About 20 W has to leave the power transistors of a round motor-drive board inside a robot joint. The nearest cool metal is the motor's end plate, 34 mm below the board, but a brake stands between them.

Datum is the end plate's face and the motor axis. Obstacles:

- Brake: Ø93, 19 mm high.
- Encoder on it: Ø68, up to 29.7 mm.
- Screw head, Ø7 × 4 mm, at (17.6, −48.4).
- Hexagon post, 7 mm across flats, full height, at (36.4, −36.4).
- Terminal pins under the board, from y = −48 mm outward.

The transistors lie over x = −38 to 31 mm, y = −45 to −30 mm. A soft pad, 1.6 mm when squeezed, 6 W/mK, goes between board and bridge. The end plate is Ø112 and has two M3 threads at radius 51.5 mm, at 254° and 276°.

Aim for under 1 K/W from pad to end plate. Three per robot, 900 a year.

Heat must go round the brake, so the piece is a curved foot with a shelf that reaches inward over it. It is milled from 6061-T6, which conducts well, and left bare.

The foot lies between radius 47.5 and 55.5 mm, 1 mm clear of the brake and inside the end plate's edge. It stops at x = 12 mm to miss the screw head. Its 440 mm² over 20 mm of height gives 0.02 / (167 × 0.00044) = 0.27 K/W.

The shelf starts at 20 mm, 1 mm above the brake, and is cut back to radius 35 mm round the encoder. Its top, at 32.4 mm, leaves 1.6 mm for the pad. About 930 mm² of pad adds 0.29 K/W. The two together make roughly 0.6 K/W, or 12 K at 20 W, before the shelf's own resistance and contact losses.

Outside y = −45.5 mm the top is stepped down to 25 mm. The step clears the terminal pins and seats two M3 × 30 screws, which press the foot on the end plate.

The model, in OpenSCAD:

```openscad
// Heat bridge. It leads the 20 W of a heavy board's transistors round the brake into the end bell, and so into the housing: about 1.5 K/W with vias and pad.

$fn = 96;
eps = 0.01;

clearance = 3.4;  // M3
board_gap = 15;
sink_x = [-38, 31];
sink_y = -30;
sink_r = 55.5;
sink_foot_x = 12;
sink_step = [-45.5, 25];
sink_screw_r = 51.5;
sink_angles = [254, 276];
pad_gap = 1.6;
brake_r = 46.5;
brake_t = 19;
ring_r = 24;

sink_h = brake_t + board_gap - pad_gap;
sink_roof = brake_t + 1;
sink_bores = [[brake_r + 1, sink_roof], [ring_r + 11, sink_h + eps]];  // radius and height that clear the brake and the motor's encoder

module sink_outline() {
    intersection() {
        circle(sink_r, $fn = 360);
        translate([sink_x[0], -sink_r - 1])
            square([sink_x[1] - sink_x[0], sink_y + sink_r + 1]);
    }
}

module sink_holes() {
    for (angle = sink_angles)
        rotate([0, 0, angle])
            translate([sink_screw_r, 0, -eps])
                cylinder(d = clearance, h = sink_step[1] + 2 * eps);
}

difference() {
    linear_extrude(sink_h) sink_outline();

    for (bore = sink_bores)
        translate([0, 0, -eps])
            cylinder(r = bore[0], h = bore[1] + eps, $fn = 360);

    // room for a screw of the end bell
    translate([sink_foot_x, -sink_r - eps, -eps])
        cube([sink_r, sink_r + eps, sink_roof + eps]);

    // and for the pins of the motor's terminals
    translate([-sink_r, sink_step[0] - sink_r, sink_step[1]])
        cube([2 * sink_r, sink_r, sink_h]);

    sink_holes();
}
```
